White front cover of the robot's column, 240 to 630 mm high. Datum: vertical axis and floor.

- Outer radius: 243.5 at 240 high, 233.5 at 300, 225.5 at 365, 217 at 450, 211.5 at 540, 209 at 630.
- Rear shell, from 305 high, 3.8 wall: joint across the axis, 0.5 mm gap. Its ribs at 345 and 495 reach past the joint and back this cover. Below 305 the scanner's collar takes its place, with the same gap.
- Dark panel: seen through a U-shaped opening, lowest point 412 high, half width 46, 84, 112, 130, 138 at 424, 455, 502, 565, 630. Its face has 204 radius at 630, widening downward by 0.75°.
- Lamp ring below, top at 240 high: fingers up to 243.5 high and 239 radius back the lower edge.
- Fixing, both sides, 10 forward of the joint: M4 standoffs, faces 210.5 out at 459 high and 204.5 at 575. Shoulder screws, shoulder 5 × 2.5, head 9.
- Cover strip over the screws: 40 wide, 370 long, 1.5 thick, centred on the joint at 597. Its magnet cups, 8.5 across, reach in through the joint at 436 and 555.

It takes knocks from luggage; 2,000 a year.

A large visible shell with seats and laps inside points to injection moulding, in ABS with a 3.5 mm wall.

Round the U the outside is cut by a dished slice, so the thick wall runs out to an edge of about 1 mm, standing 0.5 mm off the dark panel.

The screws sit in flat seats 2.3 mm thick, 0.2 mm less than the length of their shoulders. Seats of the full 2.5 mm would leave no play: moulded to ±0.1 mm, one can be 2.6 mm thick, and the head then clamps it before the shoulder meets the standoff. At 2.3 mm the thickest comes to 2.4 mm, so the shoulder goes tight on the standoff, and the plastic bears none of the tightening. At 575 mm the hole is round and sets the height. At 459 mm it is a slot with 0.7 mm of float each way, for the scatter of the shrinkage.

The lower edge, 334.5 mm below the round hole, lies at 240.5 mm, 0.5 mm above the lamp ring. A scatter of 0.1% moves it by 0.3 mm, and with no gap a long cover would jam on the ring before its screws go in. The ring's fingers still reach 3 mm up behind the edge.

A recess 1.5 mm deep takes the cover strip flush; it needs a slide in the mould on each side.

Two level ribs, at 275 and 335 mm, stiffen the wide lower part. At 385 and 610 mm, ribs reach past the joint and back the rear shell; its own, at 345 and 495 mm, back this cover, so the skins stay in line when knocked.

The part in CadQuery (millimetres):

```python
"""Front shell."""

from math import hypot, radians, sqrt, tan
import cadquery as cq

SHELL_WALL, REAR_WALL = 3.5, 3.8  # the rear shell has the longest flow
SEAM = 0.5
RING_TOP = 240
COLUMN = [(243.5, RING_TOP), (233.5, 300), (225.5, 365), (217, 450), (211.5, 540), (209, 630), (207, 780), (205.8, 930)]  # radius, height
COLUMN_ENDS = (252, 195), (205.5, 980)
SILL_Z = 630
CORE_R, CORE_DRAFT = 204, 0.75  # the dark panel's cone, at the cover's upper edge
SHIELD_EDGE = [(0, 412), (46, 424), (84, 455), (112, 502), (130, 565), (138, SILL_Z), (141.5, 730), (144.5, 900)]  # half width, height
SCOOP_AXIS_Y, SCOOP_LAND, SCOOP_FOOT = 250, 1.6, [(560, 195), (476, 364)]
STRIP_W, STRIP_L, STRIP_Z, STRIP_T = 40, 370, 597, 1.5
RAIL_X = 194.5
SHELL_SCREW_Y = 10
FRONT_SCREWS = [(459, 16), (575, 10)]  # height, length of the standoff
SEAT_T, SEAT_HALF, SEAT_HOLE, SEAT_POCKET, SEAT_FLOAT = 2.3, 7.5, 5.2, 10, 0.7  # for screws with a shoulder 5 x 2.5 under a head 9 across: 0.2 play under the head
FRONT_LAPS = (385, 610)
LAP_L = 8
STRIP_MAGNETS = [(436, 16), (555, 10), (732, 7)]
CUP_D = 8.5
FAR = 1200
SIDES = (-1, 1)


def slope(degrees):
    return tan(radians(degrees))


def core_r(z):
    return CORE_R + (SILL_Z - z) * slope(CORE_DRAFT)


def column_r(z):
    """The column's radius at a height, found by halving along its line."""
    line = cq.Edge.makeSpline([cq.Vector(*p) for p in (COLUMN_ENDS[0], *COLUMN, COLUMN_ENDS[1])])
    low, high = 0.0, 1.0
    for _ in range(40):
        middle = (low + high) / 2
        if line.positionAt(middle).y < z:
            low = middle
        else:
            high = middle
    return line.positionAt(low).x


def slab(x=(-FAR, FAR), y=(-FAR, FAR), z=(-FAR, FAR)):
    size = [high - low for low, high in (x, y, z)]
    return cq.Workplane("XY").box(*size, centered=False).translate((x[0], y[0], z[0]))


def turned(points, y=0):
    """A body of revolution inside a line of (radius, height); its seam lies at the side."""
    return (
        cq.Workplane("XZ")
        .spline(points)
        .lineTo(0, points[-1][1])
        .lineTo(0, points[0][1])
        .close()
        .revolve(360, (0, 0), (0, 1))
        .translate((0, y, 0))
    )


def column(inset=0):
    return turned([(r - inset, z) for r, z in (COLUMN_ENDS[0], *COLUMN, COLUMN_ENDS[1])])


def core(inset=0):
    return (
        cq.Workplane("XZ")
        .polyline([(core_r(350) - inset, 350), (core_r(1010) - inset, 1010), (0, 1010), (0, 350)])
        .close()
        .revolve(360, (0, 0), (0, 1))
    )


def scoop(inset=0):
    """The dished slice that bevels the white round the dark panel."""
    edge = [(hypot(x, SCOOP_AXIS_Y + sqrt((core_r(z) + SCOOP_LAND) ** 2 - x * x)), z) for x, z in SHIELD_EDGE]
    return turned([(r - inset, z) for r, z in (*SCOOP_FOOT, edge[0], *edge[2:], (edge[-1][0] - 2, 985))], y=SCOOP_AXIS_Y)


def u_prism():
    """The U round the dark panel, drawn out along y."""
    half_width = SHIELD_EDGE[-1][0]
    return (
        cq.Workplane("XZ")
        .spline([(-x, z) for x, z in SHIELD_EDGE[:0:-1]] + SHIELD_EDGE)
        .lineTo(half_width, FAR)
        .lineTo(-half_width, FAR)
        .close()
        .extrude(300)
    )


def strip_prism(grow=0):
    return (
        cq.Workplane("YZ")
        .center(0, STRIP_Z)
        .slot2D(STRIP_L + 2 * grow, STRIP_W + 2 * grow, 90)
        .extrude(300, both=True)
    )


def rib(z, r, height=7):
    """A level stiffening rib inside a shell of inner radius r."""
    return (
        cq.Workplane("XZ")
        .polyline([(r - height, z - 0.6), (r + 1.5, z - 1.3), (r + 1.5, z + 1.3), (r - height, z + 0.6)])
        .close()
        .revolve(360, (0, 0), (0, 1))
    )


def lap(z, side, r, body):
    """A level rib that reaches past the side seam and backs the next shell, whose inner radius is r. Its own shell lies toward -y."""
    edge, root = r - 0.3, 50
    plan = [(r - 5, -LAP_L), (edge - 1.2, -LAP_L), (edge - 0.2, 3 - LAP_L), (edge, SEAM / 2), (r + 2, SEAM / 2), (r + 2, root), (r - 5.8, root)]
    finger = (
        cq.Workplane("XY", origin=(0, 0, z))
        .polyline([(side * x, -y) for x, y in plan])
        .close()
        .extrude(2, both=True)
    )
    taper = (
        cq.Workplane("YZ")
        .polyline([(-y, z + h) for y, h in ((-LAP_L, -0.7), (root, -1.3), (root, 1.3), (-LAP_L, 0.7))])
        .close()
        .extrude(300, both=True)
    )
    return finger.intersect(taper).intersect(body)


def seat_block(side, z, standoff, tail=42):
    """The block behind a screw's seat, with a tail along y until it meets the wall."""
    x0 = RAIL_X + standoff
    wires = []
    for reach in (SEAM / 2, tail):
        half = SEAT_HALF + reach * slope(0.6)
        outline = [(0, -half), (10, -half - 0.5), (10, half + 0.5), (0, half)]
        wires.append(cq.Wire.makePolygon([cq.Vector(side * (x0 + x), -reach, z + h) for x, h in outline], close=True))
    return cq.Workplane(obj=cq.Solid.makeLoft(wires))


def fastened(shell):
    """A shell with the recess for the side strip, and in it flat-bottomed seats. The second hole sets its height; the others are slots, in which it floats.

    Where the mould opens along y, each seat runs on in a tail until it meets the wall.
    """
    inside = column(1)
    for s in SIDES:
        for z, standoff in FRONT_SCREWS:
            shell = shell.union(seat_block(s, z, standoff).intersect(inside))
    shell = shell.cut(strip_prism(SEAM).cut(column(STRIP_T)))
    for s in SIDES:
        for k, (z, standoff) in enumerate(FRONT_SCREWS):
            seat = cq.Plane(origin=(s * (RAIL_X + standoff + SEAT_T), -SHELL_SCREW_Y, z), xDir=(0, 0, 1), normal=(s, 0, 0))
            for d, depth in ((SEAT_HOLE, -SEAT_T), (SEAT_POCKET, 5)):
                sketch = cq.Workplane(seat)
                sketch = sketch.circle(d / 2) if k == 1 else sketch.slot2D(2 * SEAT_FLOAT + d, d)
                shell = shell.cut(sketch.extrude(depth))
        cups = (
            cq.Workplane("YZ", origin=(s * RAIL_X, 0, 0))
            .pushPoints([(0, z) for z, _ in STRIP_MAGNETS])
            .circle((CUP_D + 1) / 2)
            .extrude(s * 30)
        )
        shell = shell.cut(cups)
    return shell


def front_body(inset=0):
    return (
        column(inset)
        .intersect(scoop(inset))
        .intersect(slab(y=(-FAR, 30 + inset), z=(200 + inset, 960 - inset)))
    )


def front_wall(body):
    return body.cut(front_body(SHELL_WALL)).cut(u_prism()).cut(core(-SEAM))


shell = front_wall(front_body().intersect(slab(y=(-FAR, -SEAM / 2), z=(RING_TOP + SEAM, SILL_Z - SEAM))))  # clear of the lamp ring
for z in (275, 335):
    shell = shell.union(rib(z, column_r(z) - SHELL_WALL).intersect(slab(y=(-FAR, -30))))
for z in FRONT_LAPS:
    for s in SIDES:
        shell = shell.union(lap(z, s, column_r(z) - REAR_WALL, column(1)))

result = fastened(shell)
```
